We need the pin on which one suspension arm of a delivery robot swings, about 8 degrees each way, over rough paving.

From the arm's middle, the pin runs through two plain plastic bushes of 12 mm bore, centred 81 mm out on each side. It is then held in two steel seats, reamed to 12.03 mm, which reach from 87 to 143 mm. A set screw in each seat presses on the pin. If both screws work loose, the pin must still stay in. It has to slide out endways when the bushes are changed, even after some winters.

A kerb strike loads each bush with 1.3 kN across the pin. Water and salt get in, and there is no grease. Quantity: 160 a year.

Plastic bushes without grease want a smooth shaft that doesn't rust, and so does a pin that must slide out after years. I take bright 303 stainless bar at its drawn 12 mm and turn only the ends. 303 turns easily but stands salt less well than 304, so the pins are to be looked at whenever bushes are changed.

A stainless pin alone doesn't make sure that it slides out: the reamed steel seats are bare, and with only about 0.03 mm of play their rust would grip it. So each time a pin is fitted, the far seat's bore and the last 60 mm of the pin to go in get a coat of anti-seize paste. Put on there, it stays out of the bushes, as long as old paste is first wiped from the whole pin and from the near seat, through which the pin goes in. The note at the head of the program asks for this and for the look at the pins.

The load acts about 6 mm short of the seat: 1.3 kN x 6 mm = 7.8 N m. On 170 mm³ that is 46 MPa, so 12 mm is stiff and strong enough. The bushes see about 9 MPa.

Circlips back up the set screws. Each groove is 11.5 mm in diameter and 1.1 mm wide, for a standard 12 x 1 ring, and starts 143.6 mm from the middle, 0.6 mm beyond the seat. A land of 2.9 mm remains outside it. The pin is 295.2 mm long, with 1 mm chamfers that lead it through the bushes without shaving them. Both ends are the same, so it can go in either way round.

CAD program (FreeCAD, mm):

```python
"""Pivot pin, of bright 303 stainless bar.

At each fitting: wipe old paste from the whole pin and the near seat, then coat the far seat's bore and the last 60 mm of the pin to go in with anti-seize paste.
At each change of bushes: look at the pin for rust.
"""

import FreeCAD as App
import Part
from FreeCAD import Vector

PIVOT_D = 12
SLEEVE_L = 56
SLEEVE_GAP = 174
PIVOT_GROOVE_AT, PIVOT_GROOVE, PIVOT_GROOVE_W, PIVOT_END = SLEEVE_GAP / 2 + SLEEVE_L + 0.6, 11.5, 1.1, 4
X = Vector(1, 0, 0)
Z = Vector(0, 0, 1)


def turned(*profile, axis=Z):
    """Revolves an outline of (radius, place along the axis)."""
    points = [X * r + axis * h for r, h in profile]
    return Part.Face(Part.makePolygon(points + points[:1])).revolve(Vector(0, 0, 0), axis, 360)


r, at = PIVOT_D / 2, PIVOT_GROOVE_AT
end = [(r, at), (PIVOT_GROOVE / 2, at), (PIVOT_GROOVE / 2, at + PIVOT_GROOVE_W), (r, at + PIVOT_GROOVE_W), (r, at + PIVOT_END - 1), (r - 1, at + PIVOT_END), (0, at + PIVOT_END)]
pin = turned(*end, *((r, -z) for r, z in end[::-1]))

result = pin
Part.show(result)
```
